Crankcase for a cryopump's refrigerator: light, tight to helium at 28 bar, 500 a year, no budget for casting dies. Origin: rod axis on the valve plate; z away from it, y toward the motor; mm.

- Valve plate: M6 screws (±52,−37), (±52,50); 5 mm dowels (±30,−35); O-ring loop 97×73 centred at y 13.
- Moving gear fills x ±41, y −18 to 44, z 0 to 87.5.
- The 12 mm rod runs in a 14×15 bush. Its end reaches z 128.5, inside an M24×1.5 plug with a 26×2 O-ring.
- Motor: axis z 54, face y 56, pilot 50, four M4 on a 66 circle, body 80. Its can (101.6/88.9) seals on a 92×2.5 O-ring; M6 bolts at x ±52, z 24 and 84. Gas returns past the motor.
- Control chassis: on z 120 and y −45; M4 at (±50,−25), (±50,40).
- Cable fittings: M4 in the −x face at (y,z) (8,36), (−35,49), (47,60).

Without a die, a block of 6061-T6 machined from four sides is the light and gas-tight answer. It measures 120 × 103 × 120 mm.

The room inside is 90 × 66 × 90 mm with 10 mm corner radii for the cutter. It clears the moving gear by 2.5 mm at the top and stays inside the plate's O-ring. The side walls are 15 mm thick because the M6 threads run in them, with 4 mm of metal left toward the room. At 28 bar they see 2.8 × 66² / (2 × 15²) = 27 MPa.

The roof is 30 mm: 15 mm for the bush and 15 mm for the plug's thread, on one axis. The plug's O-ring sits in a 30 mm recess 1.5 mm deep, squeezed 25%. A 3 mm hole beside the bush lets the space above the rod breathe.

On the motor side a recess 2 mm deep centres the can, and a groove 1.9 mm deep squeezes its O-ring 24%. Two 7 mm holes, 40.5 mm from the motor's axis, open at the edge of its body and let the gas past.

The part in FreeCAD (millimetres):

```python
"""Crankcase."""

import FreeCAD as App
import Part
from FreeCAD import Vector
from math import cos, radians, sin, tan

VESSEL_H = 420
PLUG_THREAD = 24
PLUG_SEAT = 30
PLUG_SEAT_DEEP = 1.5
CASE_W, CASE_FRONT, CASE_BACK, CASE_H, CASE_CORNER = 120, -45, 58, 120, 4
CASE_L, CASE_Y = CASE_BACK - CASE_FRONT, (CASE_BACK + CASE_FRONT) / 2
PLATE_T = 36
CASE_Z = VESSEL_H + PLATE_T
ROOM_W, ROOM_L, ROOM_R, ROOM_Y, ROOM_H = 90, 66, 10, 13, 90
CORD = 2.5
GROOVE_W = 3.4
GROOVE_DEEP = 1.9
CAN_RING = 92
CASE_SCREWS = [(x, y) for x in (-52, 52) for y in (-37, 50)]
DOWELS, VENT_AT = [(-30, -35), (30, -35)], (9.5, 0)
CHASSIS_SCREWS = [(x, y) for x in (-50, 50) for y in (-25, 40)]
JUNCTION_Y, JUNCTION_Z = 8, 492
LEAD_IN = 0.6  # at 30 degrees, for the bush
SHAFT_Z = 510
MOTOR_PILOT = 50
MOTOR_SCREW_R = 33
BYPASS_X = 40.5
CAN_SEAT = 102
CAN_SINK = 2
MOTOR_Y = CASE_BACK - CAN_SINK
TIE_BOLTS = [(u, v) for u in (-30, 30) for v in (-52, 52)]
BUSH_D = 14
BUSH_L = 15
SIDE_CLIPS = [(-CASE_W / 2, -35, 505), (-CASE_W / 2, 47, 516)]
X, Y, Z = Vector(1, 0, 0), Vector(0, 1, 0), Vector(0, 0, 1)


def rounded_block(width, length, height, radius, y):
    """A block on z = 0, centred on (0, y), with rounded upright edges."""
    block = Part.makeBox(width, length, height, Vector(-width / 2, y - length / 2, 0))
    return block.makeFillet(radius, [e for e in block.Edges if e.BoundBox.ZLength > height / 2])


def ring_groove(bore, at, into):
    """The room of a face groove, for an O-ring of this bore."""
    outside = Part.makeCylinder((bore + CORD + GROOVE_W) / 2, GROOVE_DEEP, at, into)
    return outside.cut(Part.makeCylinder((bore + CORD - GROOVE_W) / 2, GROOVE_DEEP, at, into))


def lead_in(d, z):
    """The room of a chamfer at the mouth of a bore below z."""
    deep = LEAD_IN / tan(radians(30))
    return Part.makeCone(d / 2, d / 2 + LEAD_IN, deep, Vector(0, 0, z - deep))


def motor_hole(radius, depth, x, z):
    """A hole from the back of the case to a depth below the motor's face, at x, z from the shaft."""
    return Part.makeCylinder(radius, depth + CAN_SINK, Vector(x, CASE_BACK, SHAFT_Z - CASE_Z + z), -Y)


case = rounded_block(CASE_W, CASE_L, CASE_H, CASE_CORNER, CASE_Y)
case = case.cut(rounded_block(ROOM_W, ROOM_L, ROOM_H, ROOM_R, ROOM_Y))

# underside
cuts = [Part.makeCylinder(3, 15, Vector(x, y, 0)) for x, y in CASE_SCREWS]
cuts += [Part.makeCylinder(2.51, 10, Vector(x, y, 0)) for x, y in DOWELS]

# top
top = Vector(0, 0, CASE_H)
cuts += [
    Part.makeCylinder(PLUG_SEAT / 2, PLUG_SEAT_DEEP, top, -Z),
    Part.makeCylinder(PLUG_THREAD / 2, CASE_H - ROOM_H - BUSH_L, top, -Z),
    Part.makeCylinder(BUSH_D / 2, CASE_H - ROOM_H, top, -Z),
    lead_in(BUSH_D, ROOM_H + BUSH_L),
    Part.makeCylinder(1.5, CASE_H - ROOM_H, top + Vector(*VENT_AT, 0), -Z),  # vents the room above the rod
]
cuts += [Part.makeCylinder(2, 10, Vector(x, y, CASE_H), -Z) for x, y in CHASSIS_SCREWS]

# motor side
cuts += [
    motor_hole(CAN_SEAT / 2, 0, 0, 0),
    ring_groove(CAN_RING, Vector(0, MOTOR_Y, SHAFT_Z - CASE_Z), -Y),
    motor_hole(MOTOR_PILOT / 2, 20, 0, 0),
]
for angle in (45, 135, 225, 315):
    a = radians(angle)
    cuts.append(motor_hole(2, 20, MOTOR_SCREW_R * sin(a), MOTOR_SCREW_R * cos(a)))
cuts += [motor_hole(3.5, 22, x, 0) for x in (-BYPASS_X, BYPASS_X)]  # return gas passes round the motor
cuts += [motor_hole(3, 20, v, u) for u, v in TIE_BOLTS]

# junction box and clips
for x, y, z in [(-CASE_W / 2, JUNCTION_Y, JUNCTION_Z)] + SIDE_CLIPS:
    cuts.append(Part.makeCylinder(2, 10, Vector(x, y, z - CASE_Z), X))

for tool in cuts:
    case = case.cut(tool)

result = case.removeSplitter()
Part.show(result)
```
